Air has to be drawn up through a drone motor's windings and thrown out at its rim, by a part that spins with the rotor at up to 8,880 rpm. Half of the motors turn each way and all use the same part; 3,000 are needed a year. It sits on the bell's flat top, which is 46 mm across and has six 10 mm air windows centred at 14.8 mm radius. A 17 mm hub stands 3.5 mm above that face, and a metal blade holder must seat firmly on the hub; it is a bar 12 mm wide and 44 mm long that reaches out over the part. Two screw heads, 8 mm across and 2 mm high, hang from the holder at 16 mm radius on opposite sides.

Since the same fan serves both directions, its ten vanes are straight and radial. It is moulded in glass-filled nylon, which suits 3,000 thin, identical pieces.

The height is 3.35 mm in a 3.5 mm space. The 0.15 mm left over makes sure that the holder clamps on the metal hub and never on plastic. The holder also keeps the fan in place, so it needs no screws of its own: the two heads enter 8.2 mm holes and drive it. The vanes are set 18° off these holes and so stay whole.

A 1.4 mm disc, 44 mm across, covers vanes 1.95 mm high. The inner collar has a 17.2 mm bore and a 1.2 mm wall, which ends just where the bell's windows begin. At the rim's 20 m/s, spinning stresses the nylon by less than 1 MPa.

CAD program (CadQuery, mm):

```python
"""Fan. Draws air up through the controller's heat sink and the windings, and throws it out at the rim. The blade screws' heads drive it."""

import cadquery as cq

BELL_TOP = 26
HUB_D = 17
HUB_TOP = 29.5
FAN_D, FAN_TOP_T, FAN_VANES = 44, 1.4, 10  # vanes
FAN_PLAY = 0.15  # the fan is lower than the bell's hub, so the blade holder seats on metal
FAN_VANE_H = HUB_TOP - BELL_TOP - FAN_TOP_T - FAN_PLAY
PIVOT_R = 16
FAN_DRIVE_D = 8.2

bore, top = HUB_D / 2 + 0.1, FAN_VANE_H + FAN_TOP_T

body = (
    cq.Workplane("XZ")
    .moveTo(bore, 0)
    .lineTo(bore + 1.2, 0)
    .lineTo(bore + 1.2, FAN_VANE_H)
    .lineTo(FAN_D / 2, FAN_VANE_H)
    .lineTo(FAN_D / 2, top - 0.8)
    .tangentArcPoint((FAN_D / 2 - 0.8, top), relative=False)
    .lineTo(bore, top)
    .close()
    .revolve(360, (0, 0, 0), (0, 1, 0))
)

vanes = (
    cq.Workplane("XY")
    .polarArray(FAN_D / 2 - 5.3, 180 / FAN_VANES, 360, FAN_VANES)
    .rect(10, 1.2)
    .extrude(FAN_VANE_H)
)

result = (
    body.union(vanes)
    .faces(">Z")
    .workplane(origin=(0, 0, top))
    .rarray(2 * PIVOT_R, 1, 2, 1)
    .hole(FAN_DRIVE_D)
)
```
